Tail-blade pitch on this model helicopter is set by a sleeve that slides along the tail shaft while turning with it at 8,700 rpm. A ball bearing, 8 x 16 x 5 mm, sits on the sleeve; the part wanted here holds the bearing's outer ring, stays still, and takes the push of a control lever. Measured from the shaft's axis, the lever's arm lies between 14.55 and 19.05 mm out and has a slot 3.1 mm wide. The slot must also stop the part from turning. The servo can push with 39 N either way along the shaft. Flanges 10.4 mm in diameter turn close to both sides of the bearing. It works in the open, in dust and exhaust oil. Yearly need: 500.

Nothing may work loose between the still part and the bearing, so the ring is moulded straight round it in PA6-GF30. A lip 1.1 mm thick on each side, open to 14.2 mm, locks the outer ring in both directions and stays clear of the turning flanges. The wall outside the bearing is 2.3 mm.

A pin on the rim enters the lever's slot. It is 3 mm thick where it slides and ends 1 mm beyond the lever's far face, so it stays in the slot. Nearer the ring it thickens to 5 mm. The push acts about 16.8 mm from the axis. Where the thin part begins, at 14 mm, bending gives 39 x 2.8 / 2.65 = 41 MPa; at the ring's rim the 5 mm root sees about 21 MPa. Both suit this nylon.

The mould parts through the pin's middle, and the rim falls from 20.6 to 20.4 mm for draft.

CAD program (CadQuery, mm):

```python
"""Slider ring. Moulded round the slider's bearing, with a lip on each side; its pin (X) stands in the slot of the bellcrank, which is the control lever."""

import cadquery as cq

LEVER_GAP = 0.55
TAIL_CASE_FLANGE = 2.5
BELLCRANK_HEIGHT = 16

BELLCRANK_DROP = TAIL_CASE_FLANGE + LEVER_GAP + BELLCRANK_HEIGHT  # of the lever's far face, from the shaft's axis

pin = (
    cq.Workplane("XY")
    .moveTo(9, 0)
    .lineTo(9, 5 / 2)
    .lineTo(13, 5 / 2)
    .lineTo(14, 3 / 2)
    .lineTo(BELLCRANK_DROP + 1, 3 / 2)
    .lineTo(BELLCRANK_DROP + 1, 0)
    .close()
    .revolve(360, (0, 0, 0), (1, 0, 0))
)

side = [(20.4, 3.6), (14.2, 3.6), (14.2, 2.5), (16, 2.5)]  # (diameter, z)
profile = [(20.6, 0), *side, *((d, -z) for d, z in side[::-1])]
ring = (
    cq.Workplane("XZ")
    .polyline([(d / 2, z) for d, z in profile])
    .close()
    .revolve(360, (0, 0, 0), (0, 1, 0))
    .union(pin)
)

result = ring
```
